Four status icons on the back of a small drone are each lit by their own lamp, and light from one must not show in the next. Please design the piece between lamps and icons.

Datum is the circuit board's upper face, at the middle of the four lamps. The lamps sit in a square of 4.2 mm pitch. The cover's flat underside is 5.2 mm above the board, with a round 3.2 mm window over each lamp. Two 1.4 mm holes go through the 0.8 mm board at y = ±5.6. Two bosses of the cover, 3.2 mm across, hang at y = ±6.6 and end 4 mm above the board. The board is 12 mm wide.

The piece carries no load beyond shaking in flight. We need 200,000 a year.

Each lamp needs a closed shaft from board to cover, so the piece is a block of four square cells, 5.2 mm high. Black ABS stops the light and moulds cleanly in thin walls.

The cells are 3.15 mm wide at the top, which leaves a 1.05 mm wall between them. That covers the 1.0 mm web between neighbouring windows. The cells widen slightly toward the board, so one core forms all four and draws out downward. Their corners are rounded by 0.5 mm.

The outside is 9.3 mm square at the top and passes the cover's bosses with about 0.3 mm to spare. The locating pegs have to stand further out, beneath those bosses, so they sit under tabs only 1 mm high. The pegs are 1.3 mm thick and 1.2 mm long, and drop into the board's holes. Cover and board then trap the piece. The gate is on a tab, away from the cells.

CAD program (build123d, mm):

```python
"""Light baffle."""

import math
from functools import cache
from build123d import *

STOUT_WALL = 0.9
CORNER_R = 0.5  # inside, where walls meet
RIB_DRAFT = 0.6
PEG_D = 1.3
ICON_PITCH = 4.2
BAFFLE_TOP = 43.2
BAFFLE_PEG_Y = 5.6
INDICATOR_TOP = 38
QUARTERS = [(-1, 1), (1, 1), (1, -1), (-1, -1)]  # front left, front right, rear right, rear left


def tan(degrees):
    return math.tan(math.radians(degrees))


def level(z, way=1, at=(0, 0)):
    """A level sketch plane that faces up (1) or down (-1)."""
    return Plane((*at, z), x_dir=(way, 0, 0), z_dir=(0, 0, way))


def pad(w, length, root, tip, at=(0, 0), r=0, lean=RIB_DRAFT):
    """A rib, pad or pocket between two heights: w x length at its tip, drafted toward its root."""
    face = level(tip, 1 if tip > root else -1, at)
    with BuildPart() as p:
        with BuildSketch(face):
            if r:
                RectangleRounded(w, length, r)
            else:
                Rectangle(w, length)
        extrude(amount=-abs(tip - root))
        if lean:
            draft(p.faces().sort_by(Axis.Z)[1:-1], face, lean)
    return p.part


def post(d, root, tip, at=(0, 0), lean=RIB_DRAFT):
    """A boss, peg or cored hole between two heights: d at its tip, drafted toward its root."""
    high, base = abs(tip - root), level(root, 1 if tip > root else -1, at)
    return Solid.make_cone(d / 2 + high * tan(lean), d / 2, high, base) if lean else Solid.make_cylinder(d / 2, high, base)


def peg(root, tip, at, d=PEG_D):
    """A straight peg with a lead-in."""
    way = 1 if tip > root else -1
    return post(d, root, tip - way * 0.3, at, 0) + post(d - 0.6 * tan(30), tip - way * 0.3, tip, at, 30)


@cache
def make_light_baffle():
    """Four cells that keep each lamp's light under its icon"""
    high, cell = BAFFLE_TOP - INDICATOR_TOP, ICON_PITCH - 1.05
    with BuildPart() as p:
        add([pad(2 * ICON_PITCH + STOUT_WALL, 2 * ICON_PITCH + STOUT_WALL, 0, high, r=CORNER_R + STOUT_WALL), pad(2.4, 2 * BAFFLE_PEG_Y + 2.4, 0, 1, r=0.6)])
        add([peg(0, -1.2, (0, s * BAFFLE_PEG_Y)) for s in (-1, 1)])
        add([pad(cell, cell, 0, high, (sx * ICON_PITCH / 2, sy * ICON_PITCH / 2), CORNER_R) for sx, sy in QUARTERS], mode=Mode.SUBTRACT)
    return p.part


result = make_light_baffle()
```
